A linear actuator raises the robot's arm, and its rear end needs an anchor on the deck. The actuator's eye is 20 wide with a 6 mm bore. Its pin lies across the robot, 25 above the mounting face. The face has two 5.5 mm holes on the centre line, 11 and 27 behind the pin, and it ends 34 behind the pin. Under the holes are M5 threads, which start 5 below the face and are 5 deep.

The actuator points forward and swings from 10 to 62 degrees above level. Its gearbox is 38 wide and starts 12 from the pin, so the anchor must keep clear of it throughout. If the arm jams, the actuator pushes back with 1000 N. The anchor is outdoors of the hull, in dust. We build 150 a year, and customers must be able to change the actuator.

Two ears and a base make a U, which folds from one piece of 2 mm stainless with two bends and no weld. The ears stand 21 apart, so the 20 eye has 0.5 each side. Round the pin they have a radius of 9, which leaves 3 to the gearbox at every angle.

The pin presses on the ears with 1000 / (2 × 2 × 6) = 42 MPa. The thrust is worst at 10 degrees, where it tries to lift the front of the base. About the rear edge that leaves 985 × 25 − 175 × 34 = 18.7 N m, or some 740 N on the front screw. An M5 carries that easily.

The base runs from 4 to 34 behind the pin to give the screws that lever. Its 2 mm floor bends between the ears under the front screw, and that is the spot I want proof-loaded.

The model, in FreeCAD:

```python
"""Deck clevis. Its mounting face lies on z = 0, the pin's axis is at x = 38, z = 25, and +x points to the robot's rear."""

import FreeCAD as App
import Part
from FreeCAD import Vector
from math import acos, atan2, cos, hypot, sin, sqrt

CLEAR = {3: 3.4, 4: 4.5, 5: 5.5, 8: 9}
DECK_Z = 116
FOOT_EYE = (38, 143)
EYE_D = 6
CLEVIS_T, CLEVIS_IN, CLEVIS_BOSS = 2, 21, 9
CLEVIS_X = (42, 72)
CLEVIS_SCREW_X = (49, 65)
SOLE_Z = DECK_Z + CLEVIS_T


def tangent(point, centre, radius, turn):
    """Where a line from point touches the circle; turn 1 is anticlockwise from the point as seen from the centre."""
    dx, dy = point[0] - centre[0], point[1] - centre[1]
    a = atan2(dy, dx) + turn * acos(radius / hypot(dx, dy))
    return centre[0] + radius * cos(a), centre[1] + radius * sin(a)


def block(x0, length, width, z0, top, radius):
    """A block along x, centred on y = 0, with its two long bottom edges rounded."""
    box = Part.makeBox(length, width, top - z0, Vector(x0, -width / 2, z0))
    edges = [e for e in box.Edges
             if abs(e.CenterOfMass.z - z0) < 1e-6 and abs(e.CenterOfMass.y) > width / 4]
    return box.makeFillet(radius, edges)


def clevis_ear(base, eye, half_width):
    """The ears' side view, from the underside of the base up, as a solid across y; its +x side runs level from the eye."""
    (x0, x1), knee = base, 3 * CLEVIS_T
    top, r = eye[1] + CLEVIS_BOSS, 3
    touch = tangent((x0, knee), eye, CLEVIS_BOSS, -1)

    def at(x, z):
        return Vector(x, -half_width, z)

    edges = [
        Part.LineSegment(at(x0, 0), at(x1, 0)),
        Part.LineSegment(at(x1, 0), at(x1, top - r)),
        Part.Arc(at(x1, top - r), at(x1 - r + r / sqrt(2), top - r + r / sqrt(2)), at(x1 - r, top)),
        Part.LineSegment(at(x1 - r, top), at(eye[0], top)),
        Part.Arc(at(eye[0], top), at(eye[0] - CLEVIS_BOSS, eye[1]), at(*touch)),
        Part.LineSegment(at(*touch), at(x0, knee)),
        Part.LineSegment(at(x0, knee), at(x0, 0)),
    ]
    face = Part.Face(Part.Wire([e.toShape() for e in edges]))
    ear = face.extrude(Vector(0, 2 * half_width, 0))
    pin = Part.makeCylinder(EYE_D / 2, 2 * half_width + 2, Vector(eye[0], -half_width - 1, eye[1]), Vector(0, 1, 0))
    return ear.cut(pin)


def clevis(base, eye, screws):
    inner, outer, top = CLEVIS_IN / 2, CLEVIS_IN / 2 + CLEVIS_T, eye[1] + CLEVIS_BOSS + 1
    reach = 2 * (base[1] - base[0])
    channel = block(eye[0] - reach, 2 * reach, 2 * outer, 0, top, 2 * CLEVIS_T)
    channel = channel.cut(block(eye[0] - reach - 1, 2 * reach + 2, 2 * inner, CLEVIS_T, top + 1, CLEVIS_T))
    part = channel.common(clevis_ear(base, eye, outer + 1))
    for x in screws:
        part = part.cut(Part.makeCylinder(CLEAR[5] / 2, CLEVIS_T + 2, Vector(x, 0, -1)))
    return part.removeSplitter()


DECK_CLEVIS = (CLEVIS_X, (FOOT_EYE[0], FOOT_EYE[1] - SOLE_Z), CLEVIS_SCREW_X)

result = clevis(*DECK_CLEVIS)
Part.show(result)
```
